We need the piece that joins a sonar head to the lower end of its pole, under water, on a survey boat. Twenty a year.

Datum: the pole's axis at the head's flat top. The pole is a tube, 20 mm outside and 15 inside, and ends 6 mm above the datum. It has an M3 tapped hole in its fore side, 15 mm above the datum. From the head rises a cable boss, 14.6 mm across and 5 high; the cable and its 13 mm plug go up the tube. The head has one M5 thread, 38 mm aft of the axis, and is changed by hand.

Drag on the head reaches 40 N aft, and up to 5 kg may hang from it. When the pole is raised, this piece must also stop it against the carrier above, whose bore is 21.6 mm wide at its mouth.

The piece is a socket, an arm and a stop in one, so I sinter it from PA12, which needs no tooling and does not corrode.

The socket is 20.4 mm wide and holds the pole over 32 mm. Below it the bore steps to 15 mm: the pole rests on the step, and the head's boss fits in the narrow part. An M3 screw from the fore side fixes height and heading. Its head is sunk, seated 13.5 mm from the axis, so a 6 mm screw ends level with the tube's bore and cannot cut the cable. With 50 N hanging, it bears on about 3 x 3.3 mm of nylon: 5 MPa.

An arm 11 mm thick reaches aft to a 5.5 mm hole for an M5 thumb screw. Boss and screw together keep the head from turning.

The outside tapers from 31 mm to 23.6 mm at the top. That is wider than the carrier's 21.6 mm mouth, so it stops the pole.

The model, in CadQuery:

```python
"""Pole foot."""

import cadquery as cq

POLE_D = 20
POLE_WALL = 2.5
POLE_Z = 84
POLE_SCREW_Z = 93
POLE_SCREW_SEAT = 13.5
POLE_PLAY = 0.4
SONAR_ARM_T = 11
SONAR_Z, SONAR_FOOT_H, SONAR_KNOB_Y = 78, 38, 38

seat = POLE_Z - SONAR_Z
bore = (POLE_D + POLE_PLAY) / 2

profile = (
    cq.Sketch()
    .polygon([(0, 0), (15.5, 0), (15.5, 14), (12, 31), (11.8, SONAR_FOOT_H), (0, SONAR_FOOT_H), (0, 0)])
    .vertices(cq.selectors.NearestToPointSelector((15.5, 14, 0)))
    .fillet(30)
    .reset()
    .vertices(cq.selectors.NearestToPointSelector((12, 31, 0)))
    .fillet(40)
    .reset()
)
arm = (
    cq.Sketch()
    .polygon([(-12, 0), (12, 0), (9, SONAR_KNOB_Y + 9), (-9, SONAR_KNOB_Y + 9), (-12, 0)])
    .vertices(">Y")
    .fillet(8)
    .reset()
)
socket = (
    cq.Workplane("XZ")
    .polyline([
        (0, 0),
        (POLE_D / 2 - POLE_WALL, 0),
        (POLE_D / 2 - POLE_WALL, seat),
        (bore, seat),
        (bore, SONAR_FOOT_H - 0.4),
        (bore + 0.4, SONAR_FOOT_H),
        (0, SONAR_FOOT_H),
    ])
    .close()
    .revolve(360, (0, 0, 0), (0, 1, 0))
)

foot = (
    cq.Workplane("XZ")
    .placeSketch(profile)
    .revolve(360, (0, 0, 0), (0, 1, 0))
    .union(cq.Workplane("XY").placeSketch(arm).extrude(SONAR_ARM_T))
    .cut(socket)
    .copyWorkplane(cq.Workplane("XY", origin=(0, SONAR_KNOB_Y, SONAR_ARM_T)))
    .hole(2 * 2.75, SONAR_ARM_T)
    .copyWorkplane(cq.Workplane("XZ", origin=(0, -16, POLE_SCREW_Z - SONAR_Z)))
    .cboreHole(2 * 1.7, 2 * 3.2, 16 - POLE_SCREW_SEAT, 8)
)

result = foot
```
